A milling spindle slides down 150 mm through this upright sleeve, which turns it with up to 800 N m at 82 to 502 rpm, either way. Heights in mm count from the lower bearing's underside: two bearings, 65 x 100 x 18, stand at 0 and 272; a gear with a 75 bore, 96 long and with a 20 keyway, stands at 22, on a 4 mm spacer ring over the lower bearing, and waits in the housing while the sleeve is lowered into it through a 94 hole; lip seals for 60 shafts lie at -19 to -11 and 300 to 310; the raised spindle has eight splines, 7.9 wide and 47.2 across over a 41.2 core, from -8 to 272, and a 50 nut above them. The splines are greased through a front opening at 173 to 243, the sleeve must stay between -24 and 312, and 60 are made a year.

Because the sleeve comes down through its gear, its seats shrink downward: an 84 mm collar that passes the 94 mm hole and stops the gear, then 75, 65 and 60 mm. The seal tracks are 60 mm at both ends, so the bearings pass over them without touching.

Eight splines fill the lowest 130 mm of the bore, and 118 mm of them engage when the spindle is raised. At a mean radius of 22.7 mm, 800 N m makes 35 kN; on 8 x 118 x 1.7 mm that is 22 N/mm². Above them the bore widens to 52 mm for the nut, which stops 12 mm short of the splines at full stroke.

A cone over the collar holds a grease nipple that looks up at the front opening. Its way ends just above the splines.

42CrMo4 hollow bar is turned, broached, milled, drilled and nitrided for hard splines and tracks. Seats, tracks and spline bore are ground.

The part in build123d (millimetres):

```python
"""Drive sleeve. Carries the bull gear in bearings of its own, so that the spindle's tail takes torque only; the bearings pass clear over its seal tracks.

The part's z counts up from the sleeve's lower end, 20 below the lower bearing's underside. BOSS_TOP, BULL_Z, SLEEVE_Z, SLEEVE_TOP and SLEEVE_BEARING_Z count from the housing's underside, 368 below that of the bearing."""

from math import hypot, radians, tan
from build123d import *

KEY_20 = (20, 12, 7.5, 4.9)
CIRCLIP = {20: (19, 1.2, 2.6), 25: (23.9, 1.2, 3), 30: (28.6, 1.5, 3.5), 48: (45.5, 1.75, 5), 65: (62, 2.5, 6.3)}  # DIN 471: groove, thickness, width
SLEEVE_BEARING = (65, 100, 18)
SLEEVE_SEAL = (60, 110, 8)
CAP_SEAL = (60, 85, 10)
NIPPLE_THREAD = (6, 5.5)  # DIN 71412 A: size, length
TIGHT = 0.015  # on a journal that takes a bearing's inner ring
SHRUNK = 0.02  # on a hub's seat for a ring gear
UNDERCUT = 1.2, 2  # at a ground shoulder: off the diameter, width
GROOVE_ROOT = 0.5
SHOULDER_ROOT = 1
LAND_EDGE = 0.8  # the radius on the edges of a splined bore's lands
BOSS_TOP = 386
CORE_EDGE = 4
SPINDLE_SPLINE = (8, 42, 48, 8)
CLIP_END = 4
BULL_Z = 390
BULL_HUB = 96
BULL_BORE = 75
BULL_KEY = 90
SLEEVE_Z = 348
SLEEVE_TOP = 679
SLEEVE_SPLINE = 130
SLEEVE_BEARING_Z = 640
SLEEVE_D, SLEEVE_BORE, SLEEVE_COLLAR, SLEEVE_CLIP_END = 72, 52, (84, 6), 7
SPLINE_NIPPLE_TILT, SPLINE_WAY = 40, 20  # the spline's grease nipple looks up at the inspection opening; the length of its way
NIPPLE_TAP = 8
GREASE_WAY_D = 5
SLEEVE_KEYS = [(BULL_BORE, KEY_20, BULL_KEY, BULL_Z + BULL_HUB / 2 - SLEEVE_Z)]
SLEEVE_CONE_Z, SLEEVE_CONE = BULL_Z + BULL_HUB + SLEEVE_COLLAR[1] - SLEEVE_Z, (SLEEVE_COLLAR[0] - SLEEVE_D) / 2 / tan(radians(SPLINE_NIPPLE_TILT))
SPLINE_NIPPLE = Pos(0, -(SLEEVE_COLLAR[0] + SLEEVE_D) / 4, SLEEVE_CONE_Z + SLEEVE_CONE / 2) * Rot(90 - SPLINE_NIPPLE_TILT, 0, 0)


def outline(points, plane=Plane.XZ, radius=0):
    with BuildSketch(plane) as sketch:
        Polygon(*points, align=None)
        if radius:
            fillet(sketch.vertices(), radius)
    return sketch.sketch


def turned(outside, inside=0, start=0, edge=0.5, root=0):
    """Half section from steps of (diameter, where it ends); a groove adds the radius of its corners. Inside is a bore or steps.

    Outer corners are broken by edge, shoulders rounded by root; a groove of radius 0 keeps its sharp edges for a circlip."""
    def stairs(steps):
        ends = [start] + [step[1] for step in steps]
        return [(Vector(d / 2, z), *radius) for k, (d, _, *radius) in enumerate(steps) if ends[k] != ends[k + 1] for z in ends[k:k + 2]]

    rim = stairs(outside) + stairs(inside if isinstance(inside, list) else [(inside, outside[-1][1])])[::-1]
    corners, rounded, points = [corner for corner, *_ in rim], [corner for corner in rim if any(corner[1:])], []
    sharp = [corner.Y for corner, *radius in rim if radius == [0]]
    for before, corner, after in zip(corners[-1:] + corners, corners, corners[1:] + corners[:1]):
        come, go = corner - before, after - corner
        outer, room = come.cross(go).Z > 0, min(come.length, go.length)
        if edge and corner.X and outer and room > 3 * edge and corner.Y not in sharp:
            points += [corner - come.normalized() * edge, corner + go.normalized() * edge]
        else:
            points.append(corner)
        if root and not outer and (corner,) in rim and room > root + edge:
            rounded.append((corner, root))
    with BuildSketch(Plane.XZ) as section:
        Polygon(*points, align=None)
        for corner, radius in rounded:
            fillet(section.vertices().sort_by_distance(corner)[0], radius)
    return section.sketch


def journal(diameter, shoulder, end=None):
    """The steps of a ground seat with an undercut: up to its shoulder, or from there to end."""
    depth, width = UNDERCUT
    if end is None:
        return [(diameter, shoulder - width), (diameter - depth, shoulder, GROOVE_ROOT)]
    return [(diameter - depth, shoulder + width, GROOVE_ROOT), (diameter, end)]


def drill(places, diameter, depth):
    """Blind holes that end in the drill's point."""
    r = diameter / 2
    tool = Solid.revolve(outline([(0, 0), (0, -depth - 0.6 * r), (r, -depth), (r, 0)]).face(), 360, Axis.Z)
    with Locations(*places):
        add(tool, mode=Mode.SUBTRACT)


def bore(places, diameter, depth):
    with Locations(*places):
        Cylinder(diameter / 2, depth, align=(Align.CENTER, Align.CENTER, Align.MAX), mode=Mode.SUBTRACT)


def rounded_core(section, length, radius=CORE_EDGE):
    with BuildPart() as core:
        extrude(section, length)
        fillet(core.faces().filter_by(Plane(section.face())).edges(), radius)
    return core.part


def along_axis(height, z=0):
    """On a shaft that lies along z, so high over its axis."""
    return Location(Plane((height, 0, z), x_dir=(0, 0, 1), z_dir=(1, 0, 0)))


def key_place(shaft, key, z):
    return along_axis(shaft / 2 - key[2], z)


def key_slot(shaft, key, length, z, turn=0):
    with BuildSketch(Plane(Rot(0, 0, turn) * key_place(shaft, key, z))) as slot:
        SlotOverall(length, key[0])
    return slot.sketch


def key_seat(shaft, key, length, z, turn=0, root=0):
    slot = key_slot(shaft, key, length, z, turn)
    if root:
        add(rounded_core(slot, key[1], root), mode=Mode.SUBTRACT)
    else:
        extrude(slot, key[1], mode=Mode.SUBTRACT)


def at_radius(sketch, radius):
    return [vertex for vertex in sketch.vertices() if abs(hypot(vertex.X, vertex.Y) - radius) < 0.01 and abs(vertex.Y) > 0.01]


def spline_section(spline, hub=True):
    """The corners at the bottom of the grooves are rounded: the outer ones in a hub, the inner ones on a shaft. A hub's lands have rounded edges that clear these."""
    count, minor, major, width = spline
    with BuildSketch() as sketch:
        with PolarLocations(major / 2, count):
            Rectangle(major / 2, width)
        Circle(major / 2, mode=Mode.INTERSECT)
        Circle(minor / 2)
        fillet(at_radius(sketch, (major if hub else minor) / 2), GROOVE_ROOT)
        if hub:
            fillet(at_radius(sketch, minor / 2), LAND_EDGE)
    return sketch.sketch


def circlip_groove(shaft, z, end):
    """The steps of a tight seat that ends in a circlip at z."""
    return [(shaft + TIGHT, z), (CIRCLIP[shaft][0], z + CIRCLIP[shaft][1] + 0.1, 0), (shaft + TIGHT, end)]


def clipped_below(size, shoulder):
    """The steps of a bearing's seat between a circlip and the shoulder above it."""
    shaft, _, width = size
    groove, thickness, _ = CIRCLIP[shaft]
    return [(shaft + TIGHT, shoulder - width - thickness - 0.1), (groove, shoulder - width, 0), *journal(shaft + TIGHT, shoulder)]


def clipped_above(size, shoulder, past=CLIP_END):
    """The steps of a bearing's seat between a shoulder and the circlip above it."""
    shaft, _, width = size
    return [journal(shaft, shoulder, shoulder + width)[0], *circlip_groove(shaft, shoulder + width, shoulder + width + past)]


lower, gear, upper, length = (z - SLEEVE_Z for z in (BOSS_TOP, BULL_Z, SLEEVE_BEARING_Z, SLEEVE_TOP))
(seat, _, width), (collar, thickness) = SLEEVE_BEARING, SLEEVE_COLLAR
with BuildPart() as sleeve:
    revolve(turned([*journal(SLEEVE_SEAL[0], lower - width - SLEEVE_CLIP_END), *clipped_below(SLEEVE_BEARING, lower)[:2], *journal(seat + TIGHT, gear),
                    *journal(BULL_BORE + SHRUNK, gear + BULL_HUB), (collar, gear + BULL_HUB + thickness), (SLEEVE_D, upper),
                    *clipped_above(SLEEVE_BEARING, upper, SLEEVE_CLIP_END), *journal(CAP_SEAL[0], upper + width + SLEEVE_CLIP_END, length)],
                   [(SPINDLE_SPLINE[1], SLEEVE_SPLINE), (SLEEVE_BORE, length)], edge=0.8, root=SHOULDER_ROOT), Axis.Z)
    extrude(spline_section(SPINDLE_SPLINE), SLEEVE_SPLINE, mode=Mode.SUBTRACT)
    key_seat(*SLEEVE_KEYS[0], root=GROOVE_ROOT)
    # A cone over the collar carries the grease nipple, whose way opens just above the splines.
    revolve(outline([(SLEEVE_D / 2, SLEEVE_CONE_Z), (collar / 2, SLEEVE_CONE_Z - thickness / 2), (collar / 2, SLEEVE_CONE_Z), (SLEEVE_D / 2, SLEEVE_CONE_Z + SLEEVE_CONE)]), Axis.Z)
    drill([SPLINE_NIPPLE], GREASE_WAY_D, SPLINE_WAY)
    bore([SPLINE_NIPPLE], NIPPLE_THREAD[0], NIPPLE_TAP)

result = sleeve.part
```
